- Closes the opening through which five leads leave a motor's sealed part, to IP54.
- Opening: 14 × 5.8 mm with 2 mm corners, in an aluminium wall 3.5 mm thick. Datum: its centre, on the wall's front face; y points to the motor shaft, and x to the right as seen from behind.
- Leads: three of 1.6 mm at x = -3.5, 0 and 3.5; two of 1.0 mm at x = 5.6, y = ±0.8. They already carry a plug when the seal is fitted.
- Fitted by hand from behind. It must stay in without screws.
- A steel brake body lies against the wall's front face. It has a notch 13 mm wide, centred on the opening and open up to y = 5.5.
- The brake coil beside it reaches about 100 °C.
- 10,000 a year.

Because the leads already carry their plug, the seal cannot be threaded over them. It is a soft block, slit to each lead's hole and closed by the squeeze of the opening. Silicone stays elastic at 100 °C.

The block is 14.6 × 6.4 mm, 0.3 mm larger than the opening on every side. That pressure seals the rim, shuts the slits and grips the leads in holes of their own diameter. It is 3.5 mm long, the wall's thickness, and its front edges are chamfered so that it starts by hand.

Two things fix it lengthwise. The block is wider than the 13 mm notch, so its ends stop against the brake body. A barb 10 mm wide on the shaft side passes into the notch, springs out by 1 mm and hooks on the wall's front face. It reaches y = 3.9, well short of the notch's floor.

The part in CadQuery (millimetres):

```python
"""Lead seal. It is pushed in from the rear until its ends meet the brake body and its barb springs out. It is slit to take its leads; drawn shut."""

import cadquery as cq

BRAKE_WALL = 3.5
LEAD_PITCH = 3.5
BRAKE_LEAD_AT = (5.6, 0.8)
PHASE_LEAD_D = 1.6
BRAKE_LEAD_D = 1
LEAD_SLOT, LEAD_SLOT_CORNER, LEAD_SQUEEZE = (14, 5.8), 2, 0.6  # the phase plug passes through it
SEAL_BARB = (10, 1, 1.2)  # on the lead seal: width, reach and length


def lead_ways():
    """Three phase leads in a row, and the brake's pair beside them."""
    x, y = BRAKE_LEAD_AT
    return (
        cq.Workplane("XY")
        .rarray(LEAD_PITCH, 1, 3, 1)
        .circle(PHASE_LEAD_D / 2)
        .extrude(BRAKE_WALL)
        .pushPoints([(x, y), (x, -y)])
        .circle(BRAKE_LEAD_D / 2)
        .extrude(BRAKE_WALL)
    )


(width, reach, length), edge = SEAL_BARB, LEAD_SLOT[1] / 2
barb = (
    cq.Workplane("YZ")
    .polyline([(edge - 1, 1), (edge - 1, -length), (edge - 0.2, -length), (edge + reach, -0.3), (edge + reach, 0), (edge, 0), (edge, 1)])
    .close()
    .extrude(width / 2, both=True)
)
seal = (
    cq.Workplane("XY")
    .rect(*[size + LEAD_SQUEEZE for size in LEAD_SLOT])
    .extrude(BRAKE_WALL)
    .edges("|Z")
    .fillet(LEAD_SLOT_CORNER + LEAD_SQUEEZE / 2)
    .faces("<Z")
    .edges()
    .chamfer(LEAD_SQUEEZE / 2 + 0.05)
    .union(barb)
    .cut(lead_ways())
)

result = seal
```
